Needed: the structural side wall of a delivery robot's goods bay, on the side without a door. It closes the bay and carries the outer shell. Coordinates are (y, z): y backward from the drive axle, z up from the deck along the wall.

- Shell: its outer face is 216.5 mm from the robot's middle at the deck and leans in 2 degrees. The wall's outer face lies 6 mm inside it.
- Four 10 mm shell sockets: (-140, 19), (-110, 315), (179, 85), (164, 300).
- Hatch panel, four M4 studs: (-40, 65), (120, 65), (-20, 315), (110, 315).
- M16 filler at (-152, 275); 16 mm cable grommet at (-118, 110).
- Deck: M4 threads 186 mm from the middle, y = ±184.
- Top frame, 357 mm above the deck: 4.5 mm holes 180 mm from the middle, y = -112, 15, 135, screwed from above.
- Room in y: -203 to 200 at the deck, -180 to 175 at the top.
- Loads: 150 N of shifting goods; 50 N fore and aft at the top.
- 400 a year.

One bent sheet can be wall, foot and head at once, so nothing has to be welded or lined up. I use 5052-H32, 3.04 mm thick, which bends well at an inside radius equal to its thickness. Laser and press brake need no special tool at 400 a year.

Foot and head are flanges turned into the body, 33 and 27 mm wide. The bends are 2 degrees off square, so the wall leans with the shell and its sockets all sit at the same depth.

The foot has 4.5 mm holes for screws into the deck. The head has three 5.4 mm holes for self-clinching M4 nuts: its screws come from above, and nobody can hold a nut inside the closed bay.

The outline narrows from 388 mm at the foot to 346 mm at the head, within the room given. All other openings are plain round holes. In the fore-and-aft direction the sheet works on edge, so 50 N hardly moves it.

The part in FreeCAD (millimetres):

```python
"""Hatch frame. Closes the bay's far end. Heights count from the floor, so they are 215 more than those above the deck; "side wall" below means the outer shell."""

import math
import FreeCAD as App
import Part
from FreeCAD import Vector

LEAN = 2  # sides and front lean in
SIDE_X = 224
DECK_TOP = 215
FLANK = (-200, -175, 49, 198, 171, 35, 30)
GRILLE_AT = (72, 385)
SHEET = 3.04
CLINCH_HOLE = {4: 5.4, 6: 8.7}  # for self-clinching nuts M4 and M6
FRAME_IN = 6  # the side frames' outer face, inside the side wall
FRAME_TOP = 575
CEILING = FRAME_TOP - SHEET
FOOT_X, FOOT_Y, HEAD_X, HEAD_Y = 186, (-184, 184), 180, (-112, 15, 135)
SHELL_STUDS = [(-140, 234), (-110, 530), (179, 300), (164, 515)]
HATCH_STUDS = [(-40, 280), (120, 280), (-20, 530), (110, 530)]
SOCKET_D = 10
FILLER_AT = (-152, 490)
SPEAKER_WAY_D = 16
XZ = App.Rotation(Vector(1, 0, 0), 90)  # normal -y
YZ = App.Rotation(Vector(1, 1, 1), 120)  # normal +x


def tan(degrees):
    return math.tan(math.radians(degrees))


def side_x(z, inside=0):
    return SIDE_X - z * tan(LEAN) - inside / math.cos(math.radians(LEAN))


def side(s):
    """Places what is drawn on an upright side wall, whose outer face is x = 0; s is -1 on the door side."""
    return App.Placement(Vector(s * SIDE_X, 0, 0), App.Rotation(Vector(0, 1, 0), -s * LEAN))


def on_side(s, y, z, inside=0):
    """A place on a side wall, with z pointing outward."""
    return side(s) * App.Placement(Vector(-s * inside, y, z), App.Rotation(Vector(0, 1, 0), s * 90))


def rounded(points):
    """A flat outline through (x, y) or (x, y, corner radius)."""
    corners = []
    for before, at, after in zip(points[-1:] + points[:-1], points, points[1:] + points[:1]):
        p = Vector(at[0], at[1], 0)
        r = at[2] if len(at) > 2 else 0
        if not r:
            corners.append([p])
            continue
        a = (Vector(before[0], before[1], 0) - p).normalize()
        b = (Vector(after[0], after[1], 0) - p).normalize()
        half = a.getAngle(b) / 2
        start = p + a * (r / math.tan(half))
        middle = p + (a + b).normalize() * (r / math.sin(half) - r)
        end = p + b * (r / math.tan(half))
        corners.append([start, middle, end])
    edges = []
    for here, there in zip(corners, corners[1:] + corners[:1]):
        if len(here) == 3:
            edges.append(Part.Arc(*here).toShape())
        edges.append(Part.LineSegment(here[-1], there[0]).toShape())
    return Part.Face(Part.Wire(edges))


def prism(outline, plane, start, end):
    """The outline, laid on the plane and drawn along its normal from start to end."""
    solid = outline.translated(Vector(0, 0, start)).extrude(Vector(0, 0, end - start))
    return solid.transformed(App.Placement(Vector(0, 0, 0), plane).toMatrix())


def bent(points, t):
    """The section of bent sheet: the points follow one face, the metal lies to their left, bends have a radius of t inside."""
    path = [Vector(x, y, 0) for x, y in points]
    ways = [(b - a).normalize() for a, b in zip(path, path[1:])]
    near, far = [], []
    for p, a, b in zip(path, [ways[0], *ways], [*ways, ways[-1]]):
        q = p + Vector(-(a + b).y, (a + b).x, 0) * (t / (1 + a.dot(b)))
        turn = a.cross(b).z
        radii = (0, 0) if abs(turn) < 1e-6 else (2 * t, t) if turn > 0 else (t, 2 * t)
        near.append((p.x, p.y, radii[0]))
        far.append((q.x, q.y, radii[1]))
    return rounded(near + far[::-1])


def bores(places, d, reach):
    """Holes along the z of each place, reaching so far to both sides."""
    return [Part.makeCylinder(d / 2, 2 * reach, Vector(0, 0, -reach)).transformed(p.toMatrix()) for p in places]


def upright(x, y, z):
    return App.Placement(Vector(x, y, z), App.Rotation())


STOP_HOLE = 16.6
DOOR_WAY = (GRILLE_AT[0] - 45, GRILLE_AT[1] - 60)  # a hole in the hatch panel for a speaker's lead; this wall's cable grommet sits at the same height
SPEAKER_WAY = (-118, DOOR_WAY[1])
s = 1
windows = bores([on_side(s, *p) for p in HATCH_STUDS], 4.5, 14)
windows += bores([on_side(s, *SPEAKER_WAY)], SPEAKER_WAY_D, 14)
windows += bores([on_side(s, *FILLER_AT)], STOP_HOLE, 14)

section = bent([(s * x, z) for x, z in [(FOOT_X - 9, DECK_TOP), (side_x(DECK_TOP, FRAME_IN), DECK_TOP), (side_x(CEILING, FRAME_IN), CEILING), (HEAD_X - 9, CEILING)][::s]], SHEET)
ends = [(FLANK[0] + 6, FLANK[3] - 4), (FLANK[1] + 2, FLANK[4] + 2)]
edge = [(DECK_TOP - 1, ends[0]), (DECK_TOP + 15, ends[0]), (CEILING - 15, ends[1]), (CEILING + 1, ends[1])]
outline = rounded([(y[0], z) for z, y in edge] + [(y[1], z) for z, y in edge[::-1]])

frame = prism(section, XZ, -250, 250).common(prism(outline, YZ, -250, 250))
holes = windows + bores([on_side(s, *p, FRAME_IN) for p in SHELL_STUDS], SOCKET_D, 5)
holes += bores([upright(s * FOOT_X, y, DECK_TOP) for y in FOOT_Y], 4.5, 5)
holes += bores([upright(s * HEAD_X, y, CEILING) for y in HEAD_Y], CLINCH_HOLE[4], 5)
frame = frame.cut(holes).removeSplitter()

result = frame
Part.show(result)
```
